- Moving half of a screw terminal: pulls a copper wire up against a fixed jaw.
- Datum: screw axis at the jaw's top face, mm. The jaw is 8 wide and 1.5 thick; the wire enters from the front, under it.
- M5 screw: its tip bears on the jaw, or stands up to 1.25 above it when a busbar is clamped too. Its thread draws this part up. Pull 3.5 kN.
- Wires from 6 mm² up to 7.9 thick.
- Lowest position: underside at −11.5.
- Walls that stop it turning: 12.3 apart across, 8.6 front to back. A slot 9.6 wide continues 7 ahead of the axis, with its floor at −19.1.
- A saddle above: legs 9 apart front to back, underside at 11.75.
- The housing's wire entry starts at −9.95. As the part rises, no wire may slip in beneath it.
- 300,000 a year; −40 to +70 °C.

The 3.5 kN pull decides the material. Each side wall, 8 × 1.5 mm, carries half of it, or 146 MPa. Roof and floor also bend, which needs a test. I fold the cage from DC01 strip, then carbonitride and zinc-plate it.

Both ends of the strip overlap in the roof and are tapped together. That gives 3 mm of M5 thread at about 100 MPa in shear, or 150 MPa when a busbar lifts the tip.

The mouth is 8.7 mm wide and opens 8.2 mm for the 7.9 mm wire. Its outside width of 11.7 mm runs between the walls and cannot turn. A 0.3 mm embossed rib on the floor bites the wire.

A tab 7 mm wide folds down from the floor's front edge and hangs 6.5 mm below it. With the cage fully up, the tab reaches to within 0.2 mm of the entry's lower edge, so a wire cannot go in underneath.

CAD program (CadQuery, mm):

```python
"""Cage. Lift cage for 6 to 35 mm2 stranded or 25 mm2 flexible, folded from strip and tapped through both laps of its roof.
Its guard shuts the entry under it as it rises.
Origin: screw axis at the cage's underside, which at its lowest lies 11.5 below the jaw's top face; +Y is the front, +Z is up.
MOUTH_Z, JAW_Z and CAGE_Z are heights above the housing's underside, 26.1 below the jaw's top face."""

import cadquery as cq

PLAY = 0.1
SLIP = 0.25
THREAD = 5
STRIP_T = 1.5
CAGE_L = 8
CAGE_T = 1.5
CAGE_R = 0.75
GUARD_W = 7
GUARD_H = 6.5
MOUTH_W, MOUTH_H, MOUTH_Z, TOOTH, TOOTH_H = 8.7, 8.2, 16.4, (3.5, 1.5), 0.3
JAW_Z = MOUTH_Z + MOUTH_H + STRIP_T
CAGE_Z = MOUTH_Z - TOOTH_H - CAGE_T
CAGE_H = JAW_Z + SLIP + 2 * CAGE_T - CAGE_Z
cheek, lap = (MOUTH_W + CAGE_T) / 2, MOUTH_W / 2 - CAGE_R
CAGE_LINE = [(lap, CAGE_H - 1.5 * CAGE_T - PLAY / 2), (-cheek, CAGE_H - 1.5 * CAGE_T - PLAY / 2), (-cheek, CAGE_T / 2),
             (cheek, CAGE_T / 2), (cheek, CAGE_H - CAGE_T / 2), (-lap, CAGE_H - CAGE_T / 2)]
guard_y = (CAGE_L + CAGE_T) / 2 + CAGE_R
GUARD_LINE = [(0, CAGE_T / 2), (guard_y, CAGE_T / 2), (guard_y, -GUARD_H)]


def bent(plane, line, thickness, radius, width):
    """A strip that is bent along its middle line."""
    path = cq.Workplane(plane).polyline(line).wire().val().fillet(radius + thickness / 2)
    start = cq.Plane(path.startPoint(), cq.Plane.named(plane).zDir, path.tangentAt(0))
    return cq.Workplane(start).rect(width, thickness).sweep(path)


tooth = cq.Workplane("XY").rect(*(side + 2 * TOOTH_H for side in TOOTH)).extrude(TOOTH_H, taper=45)
thread = cq.Workplane("XY").workplane(offset=CAGE_H).circle(THREAD / 2).extrude(-3 * CAGE_T)

result = (
    bent("XZ", CAGE_LINE, CAGE_T, CAGE_R, CAGE_L)
    .union(bent("YZ", GUARD_LINE, CAGE_T, CAGE_R, GUARD_W))
    .union(tooth.translate((0, 0, CAGE_T)))
    .cut(tooth)
    .cut(thread)
)
```
